This plate hangs an 18 kg picking robot from a flat frame and holds its three drive brackets in place, each of which reacts up to 40 N m; 100 are needed a year, for dry indoor halls. Take x and y from the centre, with everything repeated at 120°: a bracket bears on the underside from x −105 to −40 and y −152.5 to −57.5, with M8 threads at x −60 and −90, y −70 and −140, and 6 mm dowels at (−49, −85) and (−49, −125), while M12 frame screws come from above at (−77, −30) and (−77, −118), and an M10 post screws in from below at (−60, 7). An arm swings up past the edge where x is above −35 and y is below −120, a vacuum hose drops through the middle, and nothing may stand above the top face. The plate also carries earth from the motors, through the bracket seats and the M12 screws, to the frame.

The plate must be flat, stiff and accurately drilled, so it is milled from 25 mm 6061-T6 to 20 mm and painted. That thickness lets the M8 heads sink 10 mm, which puts them 2 mm below the top, and leaves 10 mm of metal under them. It also gives the M12 screws 20 mm of thread. The three bracket seats, the dowel holes and all threads are masked before painting: paint there would cut the earth path and spoil the fits.

The outline covers the three bracket seats as lobes. Between them it is cut back to flats 105 mm from the centre, which clears the rising arms. A 70 mm bore passes the hose.

Each bracket's first dowel has a round 6 H7 hole. The second has a slot 6 mm wide and 7 mm long that points at the first, so it fixes the angle without needing an exact distance. Both are blind, 10 mm deep from below. The inner corners beside the lobes have a 6.5 mm radius that an end mill can cut, and the edges of both faces are broken by 0.4 mm.

CAD program (CadQuery, mm):

```python
"""Base plate. Its top, which bolts to the frame, is z = 0. Every edge of both faces is broken."""

import math
import cadquery as cq

LEGS = (0, 120, 240)
SIDES = (1, -1)                             # along y, for the first leg: toward the plate's centre, away from it
SHOULDER_R = 105
BRACKET_FACE = 40
CLEAR = {4: 4.5, 5: 5.5, 6: 6.6, 8: 9}
REAM_STOCK, REAM_ROOM = 0.2, 1              # a dowel's hole is drilled so much smaller, and so much deeper
LEAD_IN = 0.4                               # on every edge of both faces and at the mouths of the reamed holes
PLATE_T, PLATE_BORE = 20, 70
PLATE_FLAT = 105                            # from the centre to each of the six flats
LOBE_L = 95
LOBE_R, NOTCH_R, FLAT_R = 4, 6.5, 20
BOLT_M = 8
BOLT_SINK = 10
BOLT_SINK_D = 15
BOLT_ROWS, BOLT_SPAN = (60, 90), 70         # for the first leg: from the centre along x, from bolt to bolt along y
HANG_M, HANG_ROW, HANG_AT = 12, 77, (30, 118)       # threads for the frame
POST_AT = (-60, 7)
DOWEL_D = 6
DOWEL_ROW = 49
DOWEL_SPAN = 40
DOWEL_IN_PLATE = 10
DOWEL_SLOT = 7                              # a bracket's second dowel stands in a slot, H7 wide, that points at the first; their distance may differ by 0.5
POST_M = 10


def turned(point, angle):
    x, y = point
    c, s = math.cos(math.radians(angle)), math.sin(math.radians(angle))
    return x * c - y * s, x * s + y * c


def on_legs(points):
    return [turned(p, leg) for leg in LEGS for p in points]


def reamed(d, depth):
    """The room of a reamed hole that goes up from z = 0, with the drilled hole beyond it."""
    r, core = d / 2, (d - REAM_STOCK) / 2
    end = depth + REAM_ROOM
    return (
        cq.Workplane("XZ")
        .polyline([(0, 0), (r + LEAD_IN, 0), (r, LEAD_IN), (r, depth), (core, depth), (core, end),
                   (0, end + core * math.tan(math.radians(20)))])
        .close()
        .revolve(360, (0, 0), (0, 1))
    )


BOLTS = [(-row, -SHOULDER_R + s * BOLT_SPAN / 2) for row in BOLT_ROWS for s in SIDES]
DOWELS = [(-DOWEL_ROW, -SHOULDER_R + s * DOWEL_SPAN / 2) for s in SIDES]
HOLE_DOWEL, SLOT_DOWEL = DOWELS
HANGERS = [(-HANG_ROW, -y) for y in HANG_AT]


def plate_blank():
    tip = SHOULDER_R + LOBE_L / 2
    corners = [((-PLATE_FLAT, -tip), LOBE_R), ((-BRACKET_FACE, -tip), LOBE_R), ((-BRACKET_FACE, -PLATE_FLAT), NOTCH_R),
               ((PLATE_FLAT * math.tan(math.radians(15)), -PLATE_FLAT), FLAT_R)]
    blank = cq.Workplane("XY").polyline(on_legs([p for p, _ in corners])).close().extrude(-PLATE_T)
    for point, radius in corners:
        edges = [blank.edges(cq.selectors.NearestToPointSelector((x, y, -PLATE_T / 2))).val()
                 for x, y in on_legs([point])]
        blank = blank.newObject(edges).fillet(radius)
    return blank


plate = (
    plate_blank()
    .pushPoints([(0, 0)]).hole(PLATE_BORE)
    .pushPoints(on_legs(BOLTS)).cboreHole(CLEAR[BOLT_M], BOLT_SINK_D, BOLT_SINK)
    .pushPoints(on_legs(HANGERS)).hole(HANG_M)
    .pushPoints(on_legs([POST_AT])).hole(POST_M)
)

dowel_slot = (
    cq.Workplane("XY", origin=(0, 0, -PLATE_T))
    .pushPoints([SLOT_DOWEL])
    .slot2D(DOWEL_SLOT, DOWEL_D, 90)
    .extrude(DOWEL_IN_PLATE)
)
for leg in LEGS:
    plate = plate.cut(dowel_slot.rotate((0, 0, 0), (0, 0, 1), leg))

plate = plate.faces("<Z or >Z").edges().chamfer(LEAD_IN)

dowel_hole = reamed(DOWEL_D, DOWEL_IN_PLATE)
for x, y in on_legs([HOLE_DOWEL]):
    plate = plate.cut(dowel_hole.translate((x, y, -PLATE_T)))

result = plate
```
